A hollow steel boom, 500 mm wide outside, ends above a hanging welding robot, and its open end needs a cover that a fitter can take off to reach the cables inside. Distances run from the robot's vertical axis and from the boom's top face. The side walls' front edges stand 325 mm ahead, from 285 up to 265 mm below the top, then slope up to the top face 65 mm ahead; the corners at both ends of the slope are rounded to 8 mm. The boom's roof begins 85 mm behind the axis. M5 threads in the side walls' upper edges lie 20 mm ahead and 70 mm behind, 488 mm apart across the boom. Spatter and dust fall on it; make 40 a year.

The side walls already draw the shape, so the cover is one sheet that follows them: a short upright lip, a slope and a flat top, with two bends of about 45°. It is laser-cut and bent from 3 mm S235, which spatter does not burn through and which stays stiff over the 476 mm between the walls.

Its width is 508 mm, so it stands 4 mm over each side and sheds dust past the joint. The top runs to 95 mm behind the axis and laps the roof by 10 mm. The lip ends 4 mm below the boom's underside and hides the front gap. Four 5.5 mm holes in the flat top meet the threads, so all screws are reached from above and the hood lifts off; it weighs about 6.6 kg. The rims are broken by 0.3 mm for the fitter's hands.

CAD program (build123d, mm):

```python
"""Head hood. x runs rearward from the robot's axis, y across the boom, and z up from the hall's floor: the boom's top face lies at z = 3365."""

from types import SimpleNamespace as Sizes
from build123d import *

CENTRE = [(0, 0)]


def corners(dx, dy, x=0, y=0):
    return [(x + i * dx / 2, y + j * dy / 2) for i, j in ((-1, -1), (1, -1), (1, 1), (-1, 1))]


CLEAR = {3: 3.4, 4: 4.5, 5: 5.5, 6: 6.6, 8: 9, 10: 11, 12: 13.5, 16: 17.5, 20: 22}
EDGE_BREAK = 0.3  # at 45 degrees, on the cut edges of the large plates that a hand meets
COLUMN = Sizes(w=500, t=12, foot_z=382, front=1510, knee=2520, throat=(1190, 3080), nose=-325, nose_z=3100, brow=-65, hood=95, top=3365, crown=1500, shoulder=(2030, 2690), heel=2165,
               bend=25, eye=(2395, 175), side_holes=[(1830, 1940, 50), (1826, 685, 50)], upper_hole=(1666, 2720, 70), back_hole=(-100, 240, 110), head_hole=(0, 560, 150), post=(28, 850), cleaner_hole=(150, 3190, 30), ribs=(900, 1750, 2500), rib=420, roof_hole=210)
HOOD = Sizes(t=3, screws=corners(COLUMN.w - COLUMN.t, 90, 0, 25))
LOW = (Align.CENTER, Align.CENTER, Align.MIN)
HERE = Location()
SIDE = Rot(90, 0, 0)  # sketch in x and z, heights toward -y


def boss(d, z0, z1, places=CENTRE, on=HERE, mode=Mode.ADD):
    with Locations(*[on * Pos(x, y, min(z0, z1)) for x, y in places]):
        Cylinder(d / 2, abs(z1 - z0), align=LOW, mode=mode)


def bore(d, z0, z1, places=CENTRE, on=HERE):
    boss(d, z0, z1, places, on, Mode.SUBTRACT)


def outline(points):
    """A closed sketch through (x, y) or (x, y, corner radius)."""
    flat = [p[:2] for p in points]
    area = sum(a[0] * b[1] - a[1] * b[0] for a, b in zip(flat, flat[1:] + flat[:1]))
    with BuildSketch() as plan:
        Polygon(*(flat if area > 0 else flat[::-1]), align=None)
        for x, y, radius in (p for p in points if len(p) == 3):
            fillet(plan.vertices().sort_by_distance((x, y, 0))[0], radius)
    return plan.sketch


def prism(sketch, z0, z1, on=HERE, mode=Mode.ADD):
    extrude(on * Pos(0, 0, z0) * sketch, z1 - z0, dir=Plane(on).z_dir, mode=mode)


def is_sharp(edge, part):
    a, b = (face.normal_at(edge @ 0.5) for face in part.faces() if edge in face.edges())
    return a.dot(b) < 0.5


def break_edges(sheet, t):
    """Chamfers both rims of all that is cut so far in a flat or bent sheet of thickness t: its sharp edges, but for those that run through it."""
    chamfer([e for e in sheet.edges() if abs(e.length - t) > 0.01 and is_sharp(e, sheet.part)], EDGE_BREAK)


def fold(line, t, radius, width):
    """Bent sheet, width along y. The line (x, z) is its underside; the metal lies to the left of it."""
    points = [Vector(x, z) for x, z in line]
    ways = [(b - a).normalized() for a, b in zip(points, points[1:])]
    under, over = [], []
    for point, before, after in zip(points, ways[:1] + ways, ways + ways[-1:]):
        left = Vector(-before.Y - after.Y, before.X + after.X) * (t / (1 + before.dot(after)))
        turn = before.cross(after).Z
        radii = [(), ()] if abs(turn) < 1e-9 else [(radius + t,), (radius,)] if turn > 0 else [(radius,), (radius + t,)]
        under.append((point.X, point.Y, *radii[0]))
        over.append(((point + left).X, (point + left).Y, *radii[1]))
    prism(outline(under + over[::-1]), -width / 2, width / 2, SIDE)


HOOD_LINE = [(COLUMN.nose, COLUMN.throat[1] - 4), (COLUMN.nose, COLUMN.nose_z), (COLUMN.brow, COLUMN.top), (COLUMN.hood, COLUMN.top)]

with BuildPart() as hood:
    fold(HOOD_LINE, HOOD.t, HOOD.t + 1, COLUMN.w + 8)
    break_edges(hood, HOOD.t)
    bore(CLEAR[5], COLUMN.top, COLUMN.top + HOOD.t, [(y, x) for x, y in HOOD.screws])

result = hood.part
```
